A 9.5 kg delivery drone lands on locker roofs many times a day, on four feet. The foot has to soften the touchdown.

Measured up from the roof:

- The post above ends at 22 mm. It is 25 mm across outside, with a 21 mm bore that narrows upward by 0.6° a side and is more than 20 mm deep.
- Touchdown speed is 0.3 m/s, shared by four feet, while the rotors still carry the weight. No foot should pass on more than 70 N in a level landing.
- In a landing on two feet, up to 140 N may come on one; it must survive that.
- Wet metal or painted roofs, sun, -15 to 45 °C.
- It must not drop off in flight.
- 2,000 a year.

Each foot takes a quarter of ½ x 9.5 x 0.3² = 0.43 J, so 0.11 J. A spring of 15 N/mm absorbs that in 3.8 mm and passes on 57 N. A solid rubber block of this size would be far too stiff, so the foot is hollow.

Its wall is about 1.6 mm thick, stiffened by three outer ribs of 3 mm. Between sole, ribs and top flange lie 8 mm of free gaps. A level landing uses half of them. At 140 N the ribs close up and the foot becomes firm, which protects the thin wall.

EPDM stands sun and rain; about 40 Shore A should give the stiffness, to be confirmed by a press test. The sole is 4 mm thick for wear. A tapered spigot, 18 mm long, fills the post's bore and gives a long surface for glue. The hollow opens at the top, so one core forms it in the mould.

The model, in FreeCAD:

```python
"""Foot."""

import math
import FreeCAD as App
import Part
from FreeCAD import Vector

CORE_DRAFT = 0.6  # degrees a side, on the spigot and the hollow
GLUE_GAP = 0.1
LEG_D = 20
FOOT_D = 25
FOOT_H = 22
FOOT_SPIGOT = 18
SOLE_D, SOLE_T, FOOT_WAIST, FOOT_RIBS, FOOT_RIB_T = 21, 4, 19.6, (7.5, 13, 18.5), 3
FOOT_CORE = 17  # a bellows of 40 Shore A, 15 N/mm: 3 g, or 70 N a foot, are reached at 0.37 m/s, after 4.7 mm


def tan(degrees):
    return math.tan(math.radians(degrees))


def boss(d, height, at=(0, 0, 0), draft=CORE_DRAFT):
    """A drafted round boss or core pin, d across at its root; a negative height points down."""
    return Part.makeCone(d / 2, d / 2 - abs(height) * tan(draft), abs(height), Vector(*at), Vector(0, 0, math.copysign(1, height)))


FITTING_SEAT = LEG_D / 2 + GLUE_GAP


def foot_core():
    return boss(FOOT_CORE, SOLE_T - FOOT_H - FOOT_SPIGOT, (0, 0, FOOT_H + FOOT_SPIGOT))


def foot_rib(z):
    """A ring with a round rim, its middle at height z."""
    r = FOOT_RIB_T / 2
    inner, outer = 4, FOOT_D / 2
    a = Vector(inner, 0, z - r)
    b = Vector(outer - r, 0, z - r)
    c = Vector(outer - r, 0, z + r)
    d = Vector(inner, 0, z + r)
    wire = Part.Wire([
        Part.makeLine(a, b),
        Part.Arc(b, Vector(outer, 0, z), c).toShape(),
        Part.makeLine(c, d),
        Part.makeLine(d, a),
    ])
    return Part.Face(wire).revolve(Vector(0, 0, 0), Vector(0, 0, 1), 360)


def make_foot():
    spigot = FITTING_SEAT + 0.4
    sole = Part.makeCylinder(SOLE_D / 2, SOLE_T)
    sole = sole.makeFillet(1, [e for e in sole.Edges if isinstance(e.Curve, Part.Circle)])
    waist = Part.makeCylinder(FOOT_WAIST / 2, FOOT_H)
    ribs = [foot_rib(z) for z in FOOT_RIBS]
    flange = Part.makeCylinder(FOOT_D / 2, 1, Vector(0, 0, FOOT_H - 1))
    plug = boss(2 * spigot, FOOT_SPIGOT, (0, 0, FOOT_H))
    top = FOOT_H + FOOT_SPIGOT
    plug = plug.makeChamfer(0.6, [e for e in plug.Edges if abs(e.CenterOfMass.z - top) < 0.01])
    foot = waist.multiFuse([sole, *ribs, flange, plug]).removeSplitter()
    return foot.cut(foot_core())


result = make_foot()
Part.show(result)
```
